On each digit of a small robotic hand, a 1 mm braided string must be held close to the palm face and led straight along the finger. Please design the short guide that does this. There are eight to a hand, so 240 a year.

It sits flat on smooth polypropylene, on digits at least 12 mm wide. Measured along the finger from the crease below it, the tightest place has 20 mm before the hole where the string goes through to its knot. The guide must stay inside that length, clear of both. The string's line is the middle of the guide.

The string slides with every closing, 2,000 times in a course. It normally pulls a few newtons, and 38 N if the motor stalls. The guide also touches the object that is held, a light paper ball.

A tube with a flat foot is what the string needs, and twin-wall polypropylene sheet already contains it. It also welds to the finger, where glue would peel. I route the pad from 3 mm sheet with the flutes lengthwise.

The width is 11 mm, which takes in three closed flutes with 0.09 mm of skin beyond the outer ribs. The string runs in the middle flute, 3.18 x 2.36 mm inside, so a 1 mm line passes freely, but can lie up to 1.09 mm to either side of the centre line. The closed flutes beside it widen the foot, and the pad still fits a 12 mm digit.

At 13 mm long it leaves 7 mm of the 20 mm room to share between the crease and the knot hole, and has length for two weld spots in line. The faces stay plain, so a smooth object may slip on them. Wear at the flute's mouth and the hold of the welds at 38 N are to be tested.

The part in build123d (millimetres):

```python
"""Guide pad. The finger runs along y; x = y = 0 is the pad's middle, not the crease. The outer face is on z = 0 and the foot on z = -3."""

import math
from build123d import *

SHEET = 3
WALL = 0.32
PITCH = 3.5  # from rib to rib
FLUTE_W = PITCH - WALL
GUIDE_W = 11
PAD_L = 13


def rectangle(w, h, r=0):
    return [(-w / 2, -h / 2, r), (w / 2, -h / 2, r), (w / 2, h / 2, r), (-w / 2, h / 2, r)]


def twin_wall(corners, rib):
    """A blank of the sheet, its flutes along y, with a rib at x = rib."""
    with BuildPart() as blank:
        with BuildSketch() as outline:
            Polygon(*[c[:2] for c in corners], align=None)
            for x, y, radius in (c for c in corners if len(c) > 2 and c[2]):
                fillet(outline.vertices().sort_by_distance((x, y, 0))[0], radius)
        extrude(amount=-SHEET)
        box = blank.part.bounding_box()
        flutes = range(math.floor((box.min.X - rib) / PITCH), math.ceil((box.max.X - rib) / PITCH))
        with Locations(*[(rib + (k + 0.5) * PITCH, box.center().Y, -SHEET / 2) for k in flutes]):
            Box(FLUTE_W, box.size.Y + 2, SHEET - 2 * WALL, mode=Mode.SUBTRACT)
    return blank.part


length = PAD_L

result = twin_wall(rectangle(GUIDE_W, length), PITCH / 2)
```
